This body holds one steered wheel's spindle. Datum: steering axis, z up.

- It slides 10 mm on two vertical 12 mm rods at (0, ±62), in flanged bushes 14 mm across and 11 deep; their flanges bear at z = 0 and 38.
- Two 6005 bearings (25 × 47 × 12) lie at z = 4 to 16 and 25 to 37, fitted from below. A 58 mm flange turns 1 mm below z = 0.
- A gear 72 mm across turns above z = 42 on a 31 mm hub. Its 5 mm pin hangs to z = 34 at radius 29.5 and must be stopped 95° either way from +x.
- The gear's cover sits on z = 38. It has a 74 mm bore, a lobe of radius 27 round (−45, 0), and M4 holes at (±33, ±33).

The tyre pushes sideways with up to 145 N at z = −173. Indoor use, 240 a year.

Bearings, rods and cover must line up, so I mill the body from 6061 in two set-ups, from below and above. At 240 a year a casting tool isn't worth it, as the bores would need machining anyway. The body is anodised with its fits masked.

The side push makes 145 × 0.192 = 27.8 N m. Shared by two rods with bushes 27 mm apart, that is 515 N a bush. With a quarter of the push itself, the worst bush takes 551 N, or 4.2 MPa on 12 × 11 mm.

A full-height boss joins the bearing seat to both rod eyes. Only the top 8 mm spreads into a table that closes the cover's lobe. One bore takes both bearings, up against a 3 mm lip, with a circlip groove below.

A raised ring, 2 mm high, centres the cover. The stop is a curved slot in the top, 6.5 mm wide and 7 deep, so the pin runs 1 mm above its floor and ends at 95°.

The part in CadQuery (millimetres):

```python
"""Carrier."""

import math
import cadquery as cq

STOP_ANGLE = 95
CARRIER_Z, CARRIER_H, CARRIER_TABLE, SPIGOT_D, SPIGOT_H = 173, 38, 8, 74, 2
BEARING_Z = (177, 198)  # two 6005, 25 x 47 x 12
ROD_Y = 62
BUSH_D = 14
MODULE = 1
GEAR_TEETH = 70
PINION_TEETH = 20
STOP_R = 29.5
PIN_D = 5
COVER_SCREW = 33
COVER_LOBE = 27
BEARINGS = {6005: (25, 32, 47, 12), 6902: (15, 19.2, 28, 7), 6901: (12, 15.8, 24, 6)}
sin, cos = (lambda a, f=f: f(math.radians(a)) for f in (math.sin, math.cos))
MOTOR_X = -MODULE * (GEAR_TEETH + PINION_TEETH) / 2
GEAR_Z = BEARING_Z[1] + BEARINGS[6005][3]


def outline(circles, z=0):
    """The outline of a band round circles (x, y, r), listed anticlockwise."""
    ends = []
    for (x0, y0, r0), (x1, y1, r1) in zip(circles, circles[1:] + circles[:1]):
        way = math.degrees(math.atan2(y1 - y0, x1 - x0) - math.acos((r0 - r1) / math.hypot(x1 - x0, y1 - y0)))
        ends.append(((x0 + r0 * cos(way), y0 + r0 * sin(way)), (x1 + r1 * cos(way), y1 + r1 * sin(way))))
    band = cq.Workplane("XY", origin=(0, 0, z)).moveTo(*ends[0][0])
    for (_, b), (c, _) in zip(ends, ends[1:] + ends[:1]):
        band = band.lineTo(*b).tangentArcPoint(c, relative=False)
    return band.close()


EAR_R = 13
TABLE_CIRCLES = [(COVER_SCREW, -COVER_SCREW, 9), (COVER_SCREW, COVER_SCREW, 9), (0, ROD_Y, EAR_R), (MOTOR_X, 0, COVER_LOBE), (0, -ROD_Y, EAR_R)]
BOSS_CIRCLES = [(0, 0, 30), (0, ROD_Y, EAR_R), (0, 0, 30), (0, -ROD_Y, EAR_R)]
CARRIER_BORE = BEARINGS[6005][2] - 0.004  # K7: these outer rings stand still, and a lip and a circlip hold them
CIRCLIP = (49.5, 1.85)  # groove for DIN 472 47 x 1.75
STOP_SLOT, STOP_DEEP, CARRIER_LIP_D = PIN_D + 1.5, 7, 40
STOP_SWEEP = STOP_ANGLE - math.degrees((STOP_SLOT - PIN_D) / 2 / STOP_R)

top = CARRIER_H + SPIGOT_H
bore_r = CARRIER_BORE / 2
seat_z = BEARING_Z[0] - CARRIER_Z

# seat for two 6005, with its circlip groove and lip
bore = (
    cq.Workplane("XZ")
    .polyline([
        (0, 0),
        (bore_r + 0.4, 0),
        (bore_r, 0.4),
        (bore_r, seat_z - CIRCLIP[1]),
        (CIRCLIP[0] / 2, seat_z - CIRCLIP[1]),
        (CIRCLIP[0] / 2, seat_z),
        (bore_r, seat_z),
        (bore_r, GEAR_Z - CARRIER_Z),
        (CARRIER_LIP_D / 2, GEAR_Z - CARRIER_Z),
        (CARRIER_LIP_D / 2, top),
        (0, top),
    ])
    .close()
    .revolve(360, (0, 0), (0, 1))
)

# curved slot for the stop pin
slot_in, slot_out = STOP_R - STOP_SLOT / 2, STOP_R + STOP_SLOT / 2
end_x, end_y = cos(STOP_SWEEP), sin(STOP_SWEEP)
tip_x = STOP_R * end_x - STOP_SLOT / 2 * end_y
tip_y = STOP_R * end_y + STOP_SLOT / 2 * end_x
stop_slot = (
    cq.Workplane("XY", origin=(0, 0, top))
    .moveTo(slot_out * end_x, -slot_out * end_y)
    .threePointArc((slot_out, 0), (slot_out * end_x, slot_out * end_y))
    .threePointArc((tip_x, tip_y), (slot_in * end_x, slot_in * end_y))
    .threePointArc((slot_in, 0), (slot_in * end_x, -slot_in * end_y))
    .threePointArc((tip_x, -tip_y), (slot_out * end_x, -slot_out * end_y))
    .close()
    .extrude(-STOP_DEEP)
)

bushes = (
    cq.Workplane("XY")
    .pushPoints([(0, -ROD_Y), (0, ROD_Y)])
    .circle(BUSH_D / 2)  # H7
    .extrude(CARRIER_H)
)
cover_holes = (
    cq.Workplane("XY", origin=(0, 0, CARRIER_H))
    .rarray(2 * COVER_SCREW, 2 * COVER_SCREW, 2, 2)
    .circle(2)
    .extrude(-CARRIER_TABLE)
)

carrier = (
    outline(BOSS_CIRCLES)
    .extrude(CARRIER_H)
    .union(outline(TABLE_CIRCLES, CARRIER_H - CARRIER_TABLE).extrude(CARRIER_TABLE))
    .union(cq.Workplane("XY", origin=(0, 0, CARRIER_H)).circle(SPIGOT_D / 2 - 0.03).extrude(SPIGOT_H))
    .cut(bushes)
    .edges("%CIRCLE")
    .filter(lambda e: abs(e.radius() - BUSH_D / 2) < 1e-3)
    .chamfer(0.8)
    .cut(cover_holes)
    .cut(bore)
    .cut(stop_slot)
)

result = carrier
```
